The elbow gearbox of a rover's arm hangs between two side plates. Something has to bridge the gap at each of its fixing screws.

- The gearbox's sides lie 22 mm from the arm's middle plane, and the plates' inner faces 28 mm.
- On each side two M5 screws pass through the plate into the gearbox. Seen from the gear's axis they are at (-27, -27) and (32, 17) mm.
- At the second screw the gearbox's edge is only 6 mm from the screw's centre.
- The gearbox reacts with up to 120 N m, and with up to 2.9 kN through the gear's axis. The four joints carry both across the screws.
- The joints must not settle or work loose under a reversing load.
- Four are needed a year.

The two screws on a side are 73.6 mm apart, so 120 N m makes 1.6 kN at each position, or 0.8 kN for each of the four joints. The 2.9 kN adds 0.7 kN to each. Friction should carry the everyday part of that, which calls for stiff, square ends under a tight screw.

Each spacer is a 6 mm length of 6061, turned so that its ends are parallel. The bore is 5.5 mm, a normal clearance for M5.

The outside is 12 mm, the most that stays on the gearbox at the second screw. It leaves about 82 mm² of end face. At a screw force of 6 kN that is 73 MPa, well below the alloy's yield, so the joint does not settle. With a friction of 0.15 it then holds 0.9 kN; the rare peak of 1.5 kN falls on the screws themselves.

The model, in build123d:

```python
"""Box spacer."""

from functools import cache
from build123d import *

CLEAR = {3: 3.4, 4: 4.5, 5: 5.5}  # ISO 273 medium
BOX_Z = 22
UPPER_IN = 28
BOX_SPACER_D = 12


def profile(*corners):
    """The (radius, z) outline of a turned piece, from corners (diameter, z) or (diameter, z, chamfer)."""
    flat, points = [Vector(c[0] / 2, c[1]) for c in corners], []
    for k, corner in enumerate(corners):
        here, beside = flat[k], (flat[k - 1], flat[(k + 1) % len(flat)])
        points += [here + (other - here).normalized() * corner[2] for other in beside] if len(corner) > 2 else [here]
    return [(round(p.X, 3), round(p.Y, 3)) for p in points]


class Turned(BasePartObject):
    """A (radius, z) outline revolved about z."""

    def __init__(self, points, mode=Mode.ADD):
        super().__init__(Solid.revolve(Face(Wire.make_polygon([(r, 0, z) for r, z in points])), 360, Axis.Z), mode=mode)


def turned(points):
    with BuildPart() as part:
        Turned(points)
    return part.part


def ring_profile(bore, outside, length):
    return profile((bore, 0), (outside, 0, 0.2), (outside, length, 0.2), (bore, length))


BOX_SPACER = ring_profile(CLEAR[5], BOX_SPACER_D, UPPER_IN - BOX_Z)


@cache
def make_box_spacer():
    return turned(BOX_SPACER)


result = make_box_spacer()
```
